- Guides an actuator's push rod at the tube's mouth, holds its seal and stops it at full extension.
- Datum: the tube's end face. Behind it the tube is threaded M30 x 1 for 7 mm, relieved to 30.2 for 2 mm more, then bored 26.
- Rod: polished steel, 22 mm, sliding 100 mm.
- The drive nut's front face, 25.7 mm in diameter round the rod, must stop 23 mm behind the datum. Four hollows of 3 mm radius, centred 14.1 mm from the axis, cut into its edge.
- Seal: O-ring 21.5 x 2.5 mm.
- A soft wiper cap goes over the front. Its socket is 28 mm wide and 5.6 deep, with an inward bead of 26.7 mm, 0.8 to 2 mm from the datum.
- Force at the stop: up to 7.2 kN. No side load by design.
- Greased behind the seal, splashed in front. 5,000 a year.

Guide, seal seat and stop must all be true to the rod, so they are one bronze piece, CuSn12 from cast tube, with bore, thread and seal groove cut in one chucking.

The sleeve reaches back to the 23 mm mark. At 25.7 outside and 22.5 inside it clears tube and rod. Its end is 121 mm², of which the nut's hollows leave 96 in touch, so it takes the stop at 7,200 N / 96 mm² = 75 N/mm², about half of the bronze's yield strength. The M30 x 1 thread passes that on to the tube; anaerobic compound locks and seals it.

The rod runs in a 22.1 bore from 12 mm behind the tube's end to 5.5 ahead, on lands either side of the seal. The groove is 26.2 in diameter, which leaves 2.1 mm for the 2.5 mm cord, a squeeze of 16%. Its 3.4 width gives the rubber room to spread.

In front, a 28 mm nose with a 26.6 groove holds the cap's bead. Two slots in its end, 4 wide and 2 deep, take the tool that screws the bush in.

The model, in build123d:

```python
"""Rod bush. Screwed into the tube (M30x1) by two slots, it guides the rod and holds its seal; its sleeve is the outer stop.
z runs forward along the rod; the tube's end face, the datum, is at z = 162."""

from build123d import *

STROKE = 100
NUT_AT = 23
NUT_BODY_L = 16
NUT_BODY_D = 25.7
ROD_D = 22
ROD_AT = NUT_AT + NUT_BODY_L
TUBE_END = 162
MOUTH_D, MOUTH_L, ROD_BUSH_BORE, ROD_BUSH_LAND_AT, SEAL_BORE, SEAL_AT, SEAL_W = 30, 9, 22.1, 150, 26.2, 156, 3.4
NOSE_D, NOSE_L, NOSE_SLOT_W, NOSE_SLOT_DEPTH, SNAP_D, SNAP_W = 28, 5.5, 4, 2, 26.6, 2


def half(*points, plane=Plane.XZ):
    """A half section through (diameter, z) points, to be revolved."""
    return Face(Wire.make_polygon([plane.from_local_coords((d / 2, z)) for d, z in points]))


def band(d0, d1, z0, z1, plane=Plane.XZ):
    """The half section of a plain ring or groove."""
    return half((d0, z0), (d1, z0), (d1, z1), (d0, z1), plane=plane)


ROD_BUSH_AT = TUBE_END - MOUTH_L
STOP_AT, NOSE_END = ROD_AT + STROKE, TUBE_END + NOSE_L
ROD_BUSH_OUTSIDE = [(NUT_BODY_D, STOP_AT), (NUT_BODY_D, ROD_BUSH_AT), (MOUTH_D - 1.4, ROD_BUSH_AT), (MOUTH_D, ROD_BUSH_AT + 0.7), (MOUTH_D, TUBE_END)]
ROD_BUSH_NOSE = [(SNAP_D, NOSE_END), (NOSE_D, NOSE_END - 1), (NOSE_D, TUBE_END)]
ROD_BUSH_INSIDE = [(ROD_D + 0.5, STOP_AT), (ROD_D + 0.5, ROD_BUSH_LAND_AT - 1), (ROD_BUSH_BORE, ROD_BUSH_LAND_AT), (ROD_BUSH_BORE, NOSE_END)]
SNAP_GROOVE, SEAL_GROOVE = (SNAP_D, TUBE_END, TUBE_END + SNAP_W), (SEAL_BORE, SEAL_AT, SEAL_AT + SEAL_W)

with BuildPart() as bush:
    revolve(half(*ROD_BUSH_OUTSIDE, *reversed(ROD_BUSH_INSIDE + ROD_BUSH_NOSE)), Axis.Z)
    revolve(band(SNAP_GROOVE[0], NOSE_D, *SNAP_GROOVE[1:]), Axis.Z, mode=Mode.SUBTRACT)
    revolve(band(ROD_D, *SEAL_GROOVE), Axis.Z, mode=Mode.SUBTRACT)
    with Locations((0, 0, NOSE_END)):
        Box(NOSE_SLOT_W, 2 * NOSE_D, 2 * NOSE_SLOT_DEPTH, mode=Mode.SUBTRACT)

result = bush.part
```
